- Need: 200 a year of the neck of a penguin robot. It joins head to torso, forms the lower beak and carries the circuit board.
- Datum: floor under the axle's middle; x left, y rearward, z up; mm.
- Torso: rim z 88, 75 outside, 71 bore; 3 wide key inside, 26° left of front, up to z 81.5. Screws 3.5x10 enter front and back at z 81, heads bearing at radius 37.3.
- Head: seam z 102, 77 wide, 2 wall; side screws, same size, z 106.5, bearing at radius 38.3. Its half-beak is about 47 wide at the face, tip y −53.
- Board 54x46: underside z 97, centre y −2, holes 46x38; 3x10 screws.
- Plugged leads rise from below behind the board.
- Motor straps reach x ±32.8, z 85.5; a switch sits 30° left of rear, z 75.
- Indoors; carries a head of under 50 g.

Three joints at three heights make this piece. Below, a skirt of 70.5 mm enters the torso with 0.25 mm a side, and a slot over the key lets it in only one way round. Above, a 3 mm lip locates the head.

Each shell screw bites into a block 8.5 mm deep. After the wall, that gives 7.5 mm of full thread, about two diameters. The head's two blocks are posts rising to z 111, and they just clear the board's sides.

A 2 mm deck closes the neck, with four 7 mm bosses that lift the board to its height. A 37 x 54 mm hatch lets the plugs and leads through. The skirt is notched over the motor straps, which would otherwise pass within 0.3 mm of it, and over the switch.

The ring is PLA, filament-printed upright on its skirt. Deck and lower beak overhang and need supports.

The part in CadQuery (millimetres):

```python
"""Jaw ring."""

import math
import cadquery as cq

WALL = 2
FIT = 0.25  # a side, where one print slips into another
LEAD_IN = 0.6
BODY_R = 37.5
BODY_TOP = 88
BORE_R = BODY_R - WALL
SKIRT_R = BORE_R - FIT
LIP_H = 3
KEY_ANGLE, KEY_W, KEY_H = -64, 3, 5  # clocks the jaw ring
HEAD_R = 38.5
MOUTH = 102  # seam between jaw ring and dome
HEAD_TOP = 148
FULL_SIDE, FULL_FRONT, FULL_BACK = 4, 1.9, 6  # how late the dome turns in: 2 is an ellipse
CHEEK, CROWN = 3, 2  # how square the face is at the mouth and at the top: 2 is round
CHIN_R = 37.4  # where the jaw ring meets the body
BEAK_ROWS = [(-28, 27.5, 89, 117, 3.5, 4), (-32.5, 25.5, 88.3, 115.5, 3.5, 4.5), (-37, 22.5, 89, 113, 3.5, 5), (-41.5, 18.3, 91, 110, 3.5, 5), (-46, 13.5, 93.5, 107, 3.3, 4),
             (-49.5, 9.5, 95.5, 104.5, 3, 3.2), (-52, 5.5, 97.3, 103, 2.4, 2.6), (-53, 2.2, 99, 101.4, 2, 2)]  # y, half width, bottom, top, squareness below and above
CHIN_BLEND = 2
EYE_W = 14
SHELL_PILOT = 2.8
INNER_CLEAR, INNER_PILOT = 3.5, 2.4
SCREW_L = 10
SPOT = 0.2  # depth of the flat seat under a head
CHEST_SCREW_Z = 81
HEAD_SCREW_Z = 106.5
TAB_W, TAB_T, TAB_ANGLE = 9, 8.5, 16  # the blocks that these screws bite into
TAB_R = BORE_R - 0.1  # the wall that a screw draws lies on them
SKIRT_BOTTOM = CHEST_SCREW_Z - TAB_W / 2
MOTOR_NOTCH = 16  # in the jaw ring's skirt
PANEL_R = 36.4
PANEL_ANGLE = 30
ROCKER_W = 10.5
BOARD_Y, BOARD_Z = -2, 97
BOARD_HOLES, BOSS_D = (46, 38), 7
HATCH_W, HATCH_L, HATCH_Y = 37, 54, 2  # opening in the jaw ring's deck


def level(z):
    return cq.Plane((0, 0, z), (1, 0, 0), (0, 0, 1))


def radial(angle, r, z):
    """The plane that faces outward at radius r and height z; the angle runs from +x, and the plane's y points up."""
    c, s = math.cos(math.radians(angle)), math.sin(math.radians(angle))
    return cq.Plane((r * c, r * s, z), (-s, c, 0), (c, s, 0))


def oval(plane, half, below, above, n_below, n_above):
    """A smooth closed section, half wide to each side and reaching below and above its middle; n is 2 for an ellipse and more for a squarer one."""
    points = []
    for k in range(40):
        u, v = -math.sin(k * math.pi / 20), math.cos(k * math.pi / 20)
        reach, n = (above, n_above) if v > 0 else (below, n_below)
        swell = (abs(u) ** n + abs(v) ** n) ** (-1 / n)
        points.append(plane.toWorldCoords((half * swell * u, reach * swell * v)))
    return cq.Wire.assembleEdges([cq.Edge.makeSpline(points, periodic=True, parameters=list(range(41)))])


def loft(sections, ruled=False):
    return cq.Workplane(obj=cq.Solid.makeLoft(sections, ruled))


def dome_section(z, inset=0):
    rise = (z - MOUTH) / (HEAD_TOP - inset - MOUTH)
    side, front, back = ((HEAD_R - inset) * math.sqrt(1 - rise ** full) for full in (FULL_SIDE, FULL_FRONT, FULL_BACK))
    return oval(level(z), side, front, back, CHEEK + (CROWN - CHEEK) * rise, 2)


def jaw_section(z, inset=0):
    """The cheeks of the mouth fade into the round of the body."""
    rise = (z - BODY_TOP) / (MOUTH - BODY_TOP)
    r = HEAD_R - (HEAD_R - CHIN_R) * (1 - rise) ** 4 - inset
    return oval(level(z), r, r, r, 2 + (CHEEK - 2) * (0.75 * rise + 0.25 * (1 - (1 - rise) ** 8)), 2)


def beak_form():
    return loft([oval(cq.Plane((0, y, (low + high) / 2), (1, 0, 0), (0, -1, 0)), half, (high - low) / 2, (high - low) / 2, *square)
                 for y, half, low, high, *square in BEAK_ROWS])


def beak_root(e):
    """Whether a half of the beak leaves the face along this edge."""
    middle = e.positionAt(0.5)
    return (BEAK_ROWS[3][0] < middle.y < BEAK_ROWS[0][0] and abs(middle.z - MOUTH) > 0.1 and middle.z > BODY_TOP + 0.1
            and any(abs(v.Z - MOUTH) < 0.01 and abs(v.X) > EYE_W for v in e.Vertices()))


SEATS = {"chest": radial(-90, BODY_R - SPOT, CHEST_SCREW_Z), "back": radial(90, BODY_R - SPOT, CHEST_SCREW_Z),
         "right": radial(180, HEAD_R - SPOT, HEAD_SCREW_Z), "left": radial(0, HEAD_R - SPOT, HEAD_SCREW_Z)}
BOARD_SCREWS = [(sx * BOARD_HOLES[0] / 2, BOARD_Y + sy * BOARD_HOLES[1] / 2) for sx in (-1, 1) for sy in (-1, 1)]

deck, lip_in = BODY_TOP + WALL, 2 * WALL + FIT
skirt_h = BODY_TOP - SKIRT_BOTTOM

upper_beak = cq.Workplane(level(MOUTH)).rect(4 * HEAD_R, 4 * HEAD_R).extrude(HEAD_TOP - MOUTH)
ring = loft([jaw_section(z) for z in range(BODY_TOP, MOUTH + 1)]).union(beak_form().cut(upper_beak))
ring = ring.edges().filter(beak_root).fillet(CHIN_BLEND)
ring = ring.union(loft([dome_section(z, WALL + FIT + lead) for z, lead in ((MOUTH, 0), (MOUTH + LIP_H - LEAD_IN, 0), (MOUTH + LIP_H, LEAD_IN))], ruled=True))  # lip for the dome
ring = ring.cut(loft([jaw_section(deck, WALL), jaw_section(MOUTH - 3 * WALL, WALL), jaw_section(MOUTH - WALL, lip_in), dome_section(MOUTH + LIP_H + 1, lip_in)], ruled=True))

# skirt that enters the body, with the blocks for the chest and back screws
skirt = (
    cq.Workplane("XZ")
    .polyline([(SKIRT_R - WALL, SKIRT_BOTTOM), (SKIRT_R - LEAD_IN, SKIRT_BOTTOM), (SKIRT_R, SKIRT_BOTTOM + LEAD_IN), (SKIRT_R, BODY_TOP), (SKIRT_R - WALL, BODY_TOP)])
    .close()
    .revolve(360, (0, 0, 0), (0, 1, 0))
)
tabs = (
    cq.Workplane(level(SKIRT_BOTTOM + LEAD_IN))
    .rect(TAB_W, 2 * BODY_R)
    .extrude(skirt_h - LEAD_IN)
    .intersect(cq.Workplane(level(SKIRT_BOTTOM)).circle(TAB_R).extrude(skirt_h))
    .union(cq.Workplane(level(SKIRT_BOTTOM)).rect(TAB_W, 2 * SKIRT_R - WALL).extrude(LEAD_IN))
    .cut(cq.Workplane(level(SKIRT_BOTTOM)).rect(TAB_W + 1, 2 * (TAB_R - TAB_T)).extrude(skirt_h))
)
ring = ring.union(skirt).union(tabs)
# notch over the switch
ring = ring.cut(cq.Workplane(radial(90 - PANEL_ANGLE, PANEL_R, BODY_TOP - LIP_H)).center(0, -skirt_h / 2).rect(ROCKER_W + 7.5, skirt_h).extrude(-3 * WALL))
# notches over the motors' straps and ties
ring = ring.cut(cq.Workplane(level(BODY_TOP - LIP_H)).rect(2 * BODY_R, MOTOR_NOTCH).extrude(-skirt_h))
ring = ring.cut(cq.Workplane(radial(KEY_ANGLE, BORE_R, SKIRT_BOTTOM)).box(KEY_W + 2 * FIT, 2 * (KEY_H + 2 * FIT), 3 * WALL))

# hatch for the leads, bosses for the board, posts for the head screws
ring = ring.cut(cq.Workplane(level(BODY_TOP)).center(0, HATCH_Y).rect(HATCH_W, HATCH_L).extrude(WALL).edges("|Z").fillet(4))
ring = ring.union(cq.Workplane(level(deck)).pushPoints(BOARD_SCREWS).circle(BOSS_D / 2).extrude(BOARD_Z - deck))
ring = ring.copyWorkplane(cq.Workplane(level(BOARD_Z))).pushPoints(BOARD_SCREWS).cskHole(INNER_PILOT, INNER_CLEAR, 90, depth=SCREW_L)
reach, top = HEAD_R - WALL - (BORE_R - TAB_R), HEAD_SCREW_Z + TAB_W / 2
post = (
    cq.Workplane("XZ")
    .polyline([(reach - TAB_T, deck), (reach, deck), (reach, top - LEAD_IN), (reach - LEAD_IN, top), (reach - TAB_T, top)])
    .close()
    .revolve(TAB_ANGLE, (0, 0, 0), (0, 1, 0))
    .rotate((0, 0, 0), (0, 0, 1), -TAB_ANGLE / 2)
)
ring = ring.union(post).union(post.mirror("YZ"))
for name in ("chest", "back", "right", "left"):
    ring = ring.cut(cq.Workplane(SEATS[name]).circle(SHELL_PILOT / 2).extrude(-(SCREW_L + 1)))

result = ring
```
